Inside a greased, unsealed micro servo, this part carries the motor, angle sensor and gear pin, and four 1 mm screws at x ±10.2, y ±4.8 mm clamp it between two covers. From the centre of its top face, x towards the motor: the motor (8 × 10 × 12 mm, bush 4 mm) hangs from z −0.9 at x 6.2; the sensor (9 mm round, 3.2 deep, shaft 1.3, two hooks 2.6 mm wide, their outer sides at y ±4.3, for a 1 mm panel) from z −0.9 at x −5.4; the 1 mm pin starts at z −1.6, x 0.6, and carries a 9.8 mm gear from z 0.3, while a 10.3 mm gear turns on the sensor's shaft from z 1.4. The upper cover is 20.8 × 10.4 mm inside, the lower one starts at z −10.4, three 1.1 mm wires leave the −x end at z −12.35, the tray opening is 23.5 × 12.5 mm, the sensor's shaft pushes sideways with 27 N at stall, and 500,000 are needed yearly.

Motor, sensor and pin must keep their distances, so one 0.9 mm deck locates all three. I mould the part in PA6, with the deck's openings along the pull.

The motor's bush presses into a 3.92 mm bore, and a partition and a pad hold the can's flats. The two screw pillars beside the can thicken with the draft; left whole, they would overlap its round sides by up to 0.03 mm near the deck and push the motor towards the pin. So they are cut back to 5.1 mm from the motor's axis at the deck, and with the draft slightly further below it, which leaves at least 0.44 mm round the screw holes. Three crush ribs centre the sensor, and its hooks pass through two windows. They are made for 1 mm, so they clear the deck by 0.1 mm and can spring out.

The pin is pressed 1.85 mm deep into a 0.98 mm bore. Around the sensor's shaft a 3.2 mm boss rises to 0.05 mm under the second gear. It gives the shaft 2.1 mm of bearing, and is cut away where the first gear passes.

Rims 0.6 mm high locate the upper cover, and lips enter the lower one. A tongue presses on the wires. The long 1.15 mm screw holes are drafted from both ends, so their core pins meet half way.

The part in CadQuery (millimetres):

```python
"""Middle case. z = 0 is the underside of the closed servo case, so the top face that the brief measures from lies at z = 16."""

import math
import cadquery as cq

CASE_L = 23.0
CASE_W = 12.2
CORNER_R = 0.8
WALL = 0.9  # the case is black nylon, since its screw corners are too thin for ABS to fill
DRAFT = 0.5
LOW_SEAM = 5.6
HIGH_SEAM = 16.0
SEAM_BREAK = 0.15  # the broken edge that marks each seam
HOOD_L = 22.6
INSIDE_R = 0.25
DECK_TOP, DECK_UNDER = HIGH_SEAM, HIGH_SEAM - WALL
SPIGOT_T, SPIGOT_H, SPIGOT_GAP = 0.7, 0.6, 11.0  # rims that locate the top cover, open beside the wheels
LIP_T, LIP_H, LIP_L = 0.45, 0.6, (16.0, 5.0)  # lips of the lower seam, on the sides and on the ends
PARTITION_T, PARTITION_H = 0.9, 5.0
RIB_T, MOTOR_PAD_W = 0.9, 3.0
CRUSH = 0.1  # ribs stand this far into what they grip
FIT = 0.05  # play a side between moulded parts that locate each other
LEAD_IN, SMALL_LEAD_IN = 0.3, 0.15
SCREW_X, SCREW_Y = 10.2, 4.8
SCREW_CLEAR = 1.15
PILLAR_R = 1.2
CORNERS = [(sx * SCREW_X, sy * SCREW_Y) for sx in (-1, 1) for sy in (-1, 1)]
TIPS = [(2.09, 9.82), (2.52, 10.26), (3.68, 9.44), (4.2, 9.45)]  # outside diameters of pinion and wheel
CENTRES = [5.6, 6.0, 6.0, 6.0]
FACES = [0.8, 1.1, 2.1, 3.6]  # width of each stage's wheel
GAPS = [0.3, 0.3, 0.4, 0.2]  # under each wheel: more than the end play and the tilt of both neighbours
WHEEL_R = [wheel / 2 for _, wheel in TIPS]
OUTPUT_X = -5.4
PIN_X = OUTPUT_X + CENTRES[3]
MOTOR_X = PIN_X + CENTRES[0]
END_PLAY = 0.05
TIP_GAP = 0.15
RUNNING_PLAY = 0.03  # on the diameter: bores moulded on ground core pins, on ground shafts
PRESS, BUSH_PRESS = 0.02, 0.08  # on the diameter: on the pin (trapped at both ends), and on the motor's bush in the deck
GEAR_1_Z = DECK_TOP + GAPS[0]
GEAR_2_Z = GEAR_1_Z + FACES[0] + GAPS[1]
PIN_D = 1.0
PIN_Z = 14.4
PIN_BOSS_D, SHAFT_BOSS_D = 2.6, 3.2
MOTOR_D = 10.0
MOTOR_FLATS = 8.0
CAN_GAP = 0.1  # from the can's round sides to the screw pillars, at the deck
MOTOR_L = 12.0
MOTOR_BUSH_D = 4.0
POT_D = 9.0
POT_H = 3.2
POT_SHAFT_D = 1.3
HOOK_Y = 4.3
HOOK_W = 2.6
HOOK_T = 0.6
HOOK_ROOM = 0.4
BOARD_TOP = DECK_UNDER - MOTOR_L
CORE_D = 1.1
LEAD_Z = BOARD_TOP + CORE_D / 2
SLOT_W, SLOT_H = 3 * CORE_D + 2 * FIT, CORE_D - 0.25  # the slot pinches the insulation


def lean(height):
    """What the draft takes off a side over that height."""
    return height * math.tan(math.radians(DRAFT))


def at(x, z):
    """A level workplane centred on (x, 0, z)."""
    return cq.Workplane("XY", origin=(x, 0, z))


def room_outline(length, inset=0.0):
    """The inside of a case part of that length at its seam, between the four screw pillars."""
    return (
        cq.Sketch()
        .rect(length - 2 * (WALL + inset), CASE_W - 2 * (WALL + inset))
        .push(CORNERS)
        .circle(PILLAR_R + inset, mode="s")
        .reset()
        .clean()
    )


def lead_in(x, z, diameter, size, down):
    """The cone that chamfers the mouth of a hole at (x, 0, z); the hole runs down or up from it."""
    return cq.Solid.makeCone(
        diameter / 2 + size, diameter / 2, size, cq.Vector(x, 0, z), cq.Vector(0, 0, -1 if down else 1)
    )


case = (
    at(0, LOW_SEAM)
    .placeSketch(cq.Sketch().rect(CASE_L, CASE_W).vertices().fillet(CORNER_R))
    .extrude(HIGH_SEAM - LOW_SEAM, taper=DRAFT)
    .faces(">Z")
    .edges()
    .chamfer(SEAM_BREAK)
)
# the inside, with draft and a rounded floor
room = (
    at(0, LOW_SEAM)
    .placeSketch(room_outline(CASE_L))
    .extrude(DECK_UNDER - LOW_SEAM, taper=DRAFT)
    .faces(">Z")
    .edges()
    .fillet(INSIDE_R)
)
case = case.cut(room)

# the screw pillars beside the motor, cut back with draft to clear the can; the box keeps the cut off the walls
can = cq.Solid.makeCone(
    MOTOR_D / 2 + CAN_GAP + lean(MOTOR_L),
    MOTOR_D / 2 + CAN_GAP,
    MOTOR_L,
    cq.Vector(MOTOR_X, 0, DECK_UNDER - MOTOR_L),
    cq.Vector(0, 0, 1),
)
case = case.cut(at(MOTOR_X, DECK_UNDER).box(MOTOR_FLATS, 2 * SCREW_Y, 3 * MOTOR_L).intersect(cq.Workplane(obj=can)))

# rims on the deck that locate the top cover
rims = (
    at(0, DECK_TOP)
    .placeSketch(room_outline(HOOD_L, FIT))
    .extrude(SPIGOT_H, taper=10)
    .cut(at(0, DECK_TOP).placeSketch(room_outline(HOOD_L, FIT + SPIGOT_T)).extrude(SPIGOT_H))
    .cut(at((OUTPUT_X + PIN_X) / 2, DECK_TOP).rect(SPIGOT_GAP, CASE_W).extrude(SPIGOT_H))
)
case = case.union(rims)

# lips into the bottom cover, and the tongue that grips the lead
lip_x, lip_y = (CASE_L - 2 * WALL + LIP_T) / 2, (CASE_W - 2 * WALL + LIP_T) / 2
side_lips = at(0, LOW_SEAM).pushPoints([(0, -lip_y), (0, lip_y)]).rect(LIP_L[0], LIP_T).extrude(-LIP_H)
end_lips = at(0, LOW_SEAM).pushPoints([(-lip_x, 0), (lip_x, 0)]).rect(LIP_T, LIP_L[1]).extrude(-LIP_H)
tongue = (
    at(-(CASE_L - WALL) / 2, LOW_SEAM)
    .rect(WALL, SLOT_W - 2 * FIT)
    .extrude(-(LOW_SEAM - LEAD_Z - SLOT_H / 2))
)
case = case.union(side_lips).union(end_lips).union(tongue)

# motor pocket: a partition and a pad hold the can's flats
case = case.union(
    at(MOTOR_X, DECK_UNDER)
    .moveTo(-(MOTOR_FLATS + PARTITION_T) / 2, 0)
    .rect(PARTITION_T, CASE_W - WALL)
    .moveTo((MOTOR_FLATS + WALL) / 2, 0)
    .rect(WALL, MOTOR_PAD_W)
    .extrude(-PARTITION_H, taper=DRAFT)
)

# three crush ribs, evenly spaced, centre the potentiometer
ribs = (
    at(OUTPUT_X, DECK_UNDER)
    .polarArray(POT_D / 2 - CRUSH + 3 * WALL / 2, 60, 360, 3)
    .rect(3 * WALL, RIB_T)
    .extrude(-(POT_H - LEAD_IN), taper=DRAFT)
    .intersect(at(0, DECK_UNDER).box(CASE_L - WALL, CASE_W - WALL, 3 * POT_H))
)
case = case.union(ribs).cut(
    lead_in(OUTPUT_X, DECK_UNDER - POT_H + LEAD_IN, POT_D - 2 * CRUSH, LEAD_IN, False)
)

# windows for the potentiometer's hooks, which catch on the deck and keep the body from turning
case = case.cut(
    at(OUTPUT_X, DECK_UNDER)
    .rarray(1, 2 * HOOK_Y - HOOK_T - HOOK_ROOM, 1, 2)
    .rect(HOOK_W + FIT, HOOK_T + HOOK_ROOM + FIT)
    .extrude(DECK_TOP - DECK_UNDER)
)

# boss for the gear pin
pin_top = GEAR_1_Z - END_PLAY
case = (
    case.union(at(PIN_X, PIN_Z - WALL).circle(PIN_BOSS_D / 2).extrude(pin_top - PIN_Z + WALL))
    .cut(at(PIN_X, PIN_Z).circle((PIN_D - PRESS) / 2).extrude(pin_top - PIN_Z))
    .cut(lead_in(PIN_X, pin_top, PIN_D - PRESS, SMALL_LEAD_IN, True))
)

# boss that is the output's lower bearing and carries gear 2, cut back where gear 1 passes
boss_h = GEAR_2_Z - END_PLAY - DECK_TOP
case = case.union(
    at(OUTPUT_X, DECK_TOP)
    .circle(SHAFT_BOSS_D / 2)
    .extrude(boss_h)
    .cut(at(PIN_X, DECK_TOP).circle(WHEEL_R[0] + TIP_GAP).extrude(boss_h))
)

# seat of the motor's bush, and bore for the potentiometer's shaft
for x, diameter, top in ((MOTOR_X, MOTOR_BUSH_D - BUSH_PRESS, DECK_TOP), (OUTPUT_X, POT_SHAFT_D + RUNNING_PLAY, GEAR_2_Z)):
    case = case.cut(at(x, DECK_UNDER).circle(diameter / 2).extrude(top - DECK_UNDER))
    case = case.cut(lead_in(x, DECK_UNDER, diameter, SMALL_LEAD_IN, False))

# screw holes, drafted from both ends
half = (HIGH_SEAM - LOW_SEAM) / 2
for x, y in CORNERS:
    for way in (1, -1):
        case = case.cut(
            cq.Solid.makeCone(
                SCREW_CLEAR / 2,
                SCREW_CLEAR / 2 + lean(half),
                half,
                cq.Vector(x, y, LOW_SEAM + half),
                cq.Vector(0, 0, way),
            )
        )

result = case
```
